- Clamps the outer rings of a ball screw's two thrust bearings, holds a shaft seal and carries an end buffer.
- Datum: outer face of the front bearing, on the screw's axis; distances run outward; mm.
- Bearings: 72 outside. Their bore continues to the housing's face at 4, which has four M6 threads on 88, at 45 degrees to the upright.
- Screw: collar of 45 diameter runs through, turning at up to 2000 rpm.
- Seal: 45 x 62 x 8, to keep grease in and coolant out.
- Buffer: ring 52 to 74 diameter on a flange, held by two M6 screws on 88, above and below the axis. It stands on a face at 16.
- Push from the buffer: 17.6 kN toward the bearings.
- Needed: 48 a year.

The cover must bear on the rings, not on the housing. Its 71.9 spigot reaches the front bearing while the flange stays 0.5 clear of the housing's face, so the four M6 screws always clamp the rings.

The buffer's push takes the same path. The spigot's end is a ring from 64 to 70.9 diameter, 731 mm², so 17.6 kN gives 24 MPa.

The seal sits in a 62 bore, 11 deep from the bearing's side, with a 1 mm lead-in. A 5 mm web remains in front of it, and its 47 hole clears the turning collar by 1.

The flange is 106 across and 11.5 thick. That leaves 4 outside the screw heads and enough thread for the buffer's two M6 screws.

All of it except the screw holes is round, so it is turned from C45 bar, drilled and blackened.

The model, in build123d:

```python
"""Bearing cover XY."""

import math
from dataclasses import dataclass
from build123d import *

LEAD_IN = 1
PITCH = {6: 1, 8: 1.25, 10: 1.5, 12: 1.75, 16: 2, 20: 2.5, 24: 3, 30: 3.5}  # ISO 261 coarse
CLEAR = {6: 6.6, 8: 9, 10: 11, 12: 13.5, 16: 17.5, 24: 26}  # ISO 273 medium


@dataclass(frozen=True)
class Feed:
    """A ball screw with its DIN 69051 nut, and what is sized by it."""
    d: float
    lead: float
    journal: float
    seat: float  # outside of the bearings
    tail_bearing: float  # width of the 6207 or 6206
    groove: float  # DIN 471
    nut: tuple  # body diameter, body length, flange diameter, flange thickness, over the flats
    nut_circle: float
    nut_screw: int
    housing: tuple  # width, axis to foot, screws across
    cover: float
    cover_circle: float
    nose: float  # of the buffer
    lock_nut: float
    tail: tuple  # width, axis to foot, screws across
    tail_screw: tuple  # thread, iron under the head
    seal: tuple  # DIN 3760: shaft, outside, width
    motor_face: float


F50 = Feed(50, 10, 35, 72, 17, 33, (75, 79, 110, 16, 85), 93, 10, (140, 60, 100), 106, 88, 74, 52, (160, 100, 116), (16, 45), (45, 62, 8), -185)
SEAT_FACE = 4
COVER_GAP = 0.5
SEAL_FLOOR = 11
COVER_FACE = 16
SPIGOT_PLAY = 0.1
EDGE = 0.5
TURNING_GAP = 1
WAYS = {"+X": (1, 0, 0), "-X": (-1, 0, 0), "+Y": (0, 1, 0), "-Y": (0, -1, 0), "+Z": (0, 0, 1), "-Z": (0, 0, -1)}


def outline(points, r=0):
    face = Face(Wire.make_polygon(points))
    add(face.fillet_2d(r, face.vertices()) if r else face)


def turned(profile):
    """A round piece from its (radius, z) section."""
    with BuildPart() as piece:
        with BuildSketch(Plane.XZ):
            outline(profile)
        revolve(axis=Axis.Z)
    return piece.part


def polar(circle, angles):
    return [(circle / 2 * math.cos(math.radians(a)), circle / 2 * math.sin(math.radians(a))) for a in angles]


def tapped(places, along, m, deep):
    return {"holes": [tuple(p) for p in places], "along": along, "d": round(m - PITCH[m], 1), "depth": deep + 3 * PITCH[m], "tap": m, "tap_depth": deep}


def drilled(places, along, d, depth, **more):
    return {"holes": [tuple(p) for p in places], "along": along, "d": d, "depth": depth, **more}


def drill(table):
    """Cuts the holes of a table into the part that is being built."""
    tools = []
    for row in table:
        r, depth = row["d"] / 2, row["depth"]
        wide, deep = (row["tap"], row["tap_depth"]) if "tap" in row else row.get("counterbore", (row["d"], depth))
        tool = turned([(0, 0), (wide / 2, 0), (wide / 2, deep), *[(r, deep), (r, depth)] * (deep < depth), (0, depth)])
        tools += [tool.moved(Plane(p, z_dir=WAYS[row["along"]]).location) for p in row["holes"]]
    add(tools, mode=Mode.SUBTRACT)


def seat(d, mouth, floor):
    """Cuts a bore on the z axis, with a lead-in at its mouth."""
    inward = math.copysign(LEAD_IN, floor - mouth)
    add(turned([(0, mouth), (d / 2 + LEAD_IN, mouth), (d / 2, mouth + inward), (d / 2, floor), (0, floor)]), mode=Mode.SUBTRACT)


def cover_holes(f, z):
    return [(*p, z) for p in polar(f.cover_circle, range(45, 360, 90))]


def buffer_holes(f, z):
    """They face the flats of the nut's flange, clear of its screws' heads."""
    return [(*p, z) for p in polar(f.cover_circle, (90, 270))]


def cover_table(f):
    thick = COVER_FACE - SEAT_FACE
    return [drilled(cover_holes(f, COVER_FACE), "-Z", CLEAR[6], thick), tapped(buffer_holes(f, COVER_FACE), "-Z", 6, thick + 2)]


f = F50

bore, spigot, under = f.seal[0] / 2 + TURNING_GAP, (f.seat - SPIGOT_PLAY) / 2, SEAT_FACE + COVER_GAP
with BuildPart() as cover:  # the flange stays clear of the housing, so the spigot clamps the outer rings
    with BuildSketch(Plane.XZ):
        outline([(bore, COVER_FACE), (f.cover / 2, COVER_FACE), (f.cover / 2, under + EDGE), (f.cover / 2 - EDGE, under), (spigot, under),
                 (spigot, EDGE), (spigot - EDGE, 0), (bore, 0)])
    revolve(axis=Axis.Z)
    seat(f.seal[1], 0, SEAL_FLOOR)
    drill(cover_table(f))

result = cover.part
```
